A plug-in test card rests on two bars that lie across its tray, and this is one of them. The tray's strip is 6 mm wide and the card's underside must sit 10 mm above it; measured along the strip from the card's centreline, the 1.6 mm board has 3.2 mm holes at ±25 mm for fixing and 2.1 mm holes at ±35 mm for location, all over the middle of the strip. The bar stands in the rack's air and carries half of a 150 N push on the card and half of the card's 4 N weight, 77 N in all; we need 500 a year.

The strip and the card's height ask for a section of 6 x 10 mm, which is a stock bar size. So I saw the rail from 6061-T6 bar, drill it in a jig and anodise it. Over its length of 79 mm the 77 N presses with less than 0.2 MPa, so strength decides nothing.

The holes at ±25 mm are tapped M3, with 1.5 mm of metal on each side. An M3 x 10 screw through the board reaches 8.4 mm into the rail and ends 1.6 mm above the tray. The 2 mm holes at ±35 mm take pressed spring pins. These fit the board's 2.1 mm holes more closely than the screws fit their 3.2 mm ones, so the pins set the rail's line. The length leaves 3.5 mm beyond each pin hole.

All holes go right through on the centreline, so the rail fits either way up. Its end corners are chamfered by 2 mm.

The part in FreeCAD (millimetres):

```python
"""Short rail."""

import FreeCAD as App
import Part
from FreeCAD import Vector

RAIL_W = 6
RAIL_H = 10
SHORT_RAIL = 79
RAIL_NOSE = 2
RAIL_SCREW_Y = 25
RAIL_DOWEL_Y = 35
RAIL_PIN_D = 2

x = SHORT_RAIL / 2
y = RAIL_W / 2
outline = Part.makePolygon([
    Vector(-x + RAIL_NOSE, -y, 0),
    Vector(x - RAIL_NOSE, -y, 0),
    Vector(x, -y + RAIL_NOSE, 0),
    Vector(x, y - RAIL_NOSE, 0),
    Vector(x - RAIL_NOSE, y, 0),
    Vector(-x + RAIL_NOSE, y, 0),
    Vector(-x, y - RAIL_NOSE, 0),
    Vector(-x, -y + RAIL_NOSE, 0),
    Vector(-x + RAIL_NOSE, -y, 0),
])
rail = Part.Face(outline).extrude(Vector(0, 0, RAIL_H))

holes = []
for side in (-1, 1):
    holes.append(Part.makeCylinder(3 / 2, RAIL_H + 2, Vector(side * RAIL_SCREW_Y, 0, -1)))  # M3
    holes.append(Part.makeCylinder(RAIL_PIN_D / 2, RAIL_H + 2, Vector(side * RAIL_DOWEL_Y, 0, -1)))

result = rail.cut(holes)
Part.show(result)
```
